Please design the cushion between a wearer's back and the rigid back plate of a trunk brace. Seen from above the plate is a U. Its inner face is 308 mm wide between the sides, with 86 mm corner radii. Take the line through both hips as datum: the face lies 102 mm behind it at the back, and the sides end 15 mm in front of it. The plate is 115 mm high with 20 mm corner radii, 2 mm thick, and carries eight rivet heads flush with its inner face. The clothed trunk is about 295 mm wide. Leaning back presses on the cushion with up to 530 N. It meets sweat and is wiped with disinfectant daily. We build 120 a year, one in each brace.

The cushion has to spread 530 N and keep the plate's edge off the wearer. There are 6.5 mm a side between plate and trunk, so I use 5 mm foam, which leaves the clothes a little room. It is closed-cell polyethylene foam of about 45 kg/m³, which soaks up neither sweat nor disinfectant. On the flat of the back alone, 136 mm by 115 mm, 530 N is 34 kPa, and that squashes it by less than a quarter.

It follows the plate's inner face all the way round and stands 4 mm past it on every edge: 123 mm high against 115, and 4 mm longer at each end. A wearer who slumps then meets foam before the hard edge. The corners have the plate's 20 mm radius.

The foam is cut flat and shaped round a form, so the bonded cushion does not try to straighten and peel at its ends. It has no holes. The rivet heads are flush, and an unbroken sheet covers them and is easier to wipe.

The model, in build123d:

```python
"""Back liner. Seen from above, the origin is midway between the hips, and +Y is toward the back; Z = 0 is the liner's mid-height."""

import math
from collections import namedtuple
from build123d import *

CORNER = 4
WAIST_X, WAIST_Y, WAIST_R = 161, 109, 93  # half width, half depth and corner radius outside the 5 mm band that the plate is riveted to
FLAP_X = -52
FLAP_STEP = 4.5
BELT_END_R = 20
BINDING_T = 1
PELVIC_T = 5
STIFFENER_H = 115
STIFFENER_T = 2
BACK_LINER_T = 5
Run = namedtuple("Run", "at heading length curve")
Strip = namedtuple("Strip", "course start end lift thick")


def way(angle):
    return Vector(math.cos(angle), math.sin(angle))


def course(*corners):
    """Runs through corners (x, y) and (x, y, radius)."""
    points = [Vector(*c[:2]) for c in corners]
    headings = [math.atan2((b - a).Y, (b - a).X) for a, b in zip(points, points[1:])]
    runs, at = [], points[0]
    for corner, point, heading, onward in zip(corners[1:], points[1:], headings, headings[1:] + headings[-1:]):
        turn, radius = (onward - heading + math.pi) % math.tau - math.pi, corner[2] if len(corner) > 2 else 0
        tangent = radius * math.tan(abs(turn) / 2)
        straight = (point - at).dot(way(heading)) - tangent
        assert straight > -1e-6, f"no room for the bend at {corner}"
        if straight > 1e-6:
            runs.append(Run(at, heading, straight, 0))
        if radius:
            arc = Run(point - way(heading) * tangent, heading, radius * abs(turn), math.copysign(1 / radius, turn))
            if runs and math.isclose(runs[-1].curve, arc.curve):
                runs[-1] = runs[-1]._replace(length=runs[-1].length + arc.length)
            else:
                runs.append(arc)
        at = point + way(onward) * tangent
    return tuple(runs)


def length(runs):
    return sum(run.length for run in runs)


def spot(runs, s, lift=0.0, z=0.0):
    """The plane at s along a course and lift to its right: x onward, y up, z outward."""
    for run in runs[:-1]:
        if s <= run.length:
            break
        s -= run.length
    else:
        run = runs[-1]
    turn = s * run.curve
    at = run.at + way(run.heading + turn / 2) * (2 * math.sin(turn / 2) / run.curve if run.curve else s)
    out = way(run.heading + turn - math.pi / 2)
    return Plane(at + out * lift + Vector(0, 0, z), x_dir=way(run.heading + turn), z_dir=out)


def spans(strip):
    """The stretch of each run that a strip covers: from, to, curvature."""
    s, out = 0, []
    for run in strip.course:
        a, b = max(s, strip.start), min(s + run.length, strip.end)
        if b - a > 1e-6:
            out.append((a, b, run.curve))
        s += run.length
    return out


def side_line(strip, lift):
    with BuildLine() as line:
        for a, b, curve in spans(strip):
            start, middle, end = (spot(strip.course, s, lift).origin for s in (a, (a + b) / 2, b))
            ThreePointArc(start, middle, end) if curve else Line(start, end)
    return line.line


def plan(strip):
    """A strip seen on edge."""
    lifts = (strip.lift, strip.lift + strip.thick)
    with BuildSketch() as sketch:
        with BuildLine():
            for lift in lifts:
                add(side_line(strip, lift))
            for s in (strip.start, strip.end):
                Line(*(spot(strip.course, s, lift).origin for lift in lifts))
        make_face()
    return sketch.sketch


def end_edges(edges, strip, s):
    """The two short edges at one end of a strip."""
    middle = spot(strip.course, s, strip.lift + strip.thick / 2).origin
    return [e for e in edges if math.hypot((e.center() - middle).X, (e.center() - middle).Y) < 0.01 and e.length < strip.thick + 0.5]


FRONT_X, SIDE_Y = WAIST_X - WAIST_R, WAIST_Y - WAIST_R


def waist(start, end, lift=0):
    x, y, r = WAIST_X + lift, WAIST_Y + lift, WAIST_R + lift
    return [*start, (x, -y - FLAP_STEP, r), (x, y, r), (-x, y, r), *end]


WAIST = course(*waist([(FLAP_X, -WAIST_Y - FLAP_STEP)], [(-WAIST_X, -WAIST_Y, WAIST_R), (FRONT_X - 2 * BINDING_T, -WAIST_Y)]))
LEFT_S, RIGHT_S = length(WAIST[:3]) - SIDE_Y, length(WAIST[:6]) + SIDE_Y
PELVIC_BAND = Strip(WAIST, LEFT_S - SIDE_Y + 1, RIGHT_S + SIDE_Y - 1, -PELVIC_T, PELVIC_T)
STIFFENER = PELVIC_BAND._replace(lift=-PELVIC_T - STIFFENER_T, thick=STIFFENER_T)
BACK_LINER = Strip(WAIST, STIFFENER.start - CORNER, STIFFENER.end + CORNER, STIFFENER.lift - BACK_LINER_T, BACK_LINER_T)
strip = BACK_LINER
width = STIFFENER_H + 2 * CORNER
corners = (BELT_END_R, BELT_END_R)

with BuildPart() as part:
    extrude(plan(strip), width / 2, dir=(0, 0, 1), both=True)
    for s, radius in zip((strip.start, strip.end), corners):
        if radius:
            fillet(end_edges(part.edges(), strip, s), radius)

result = part.part
```
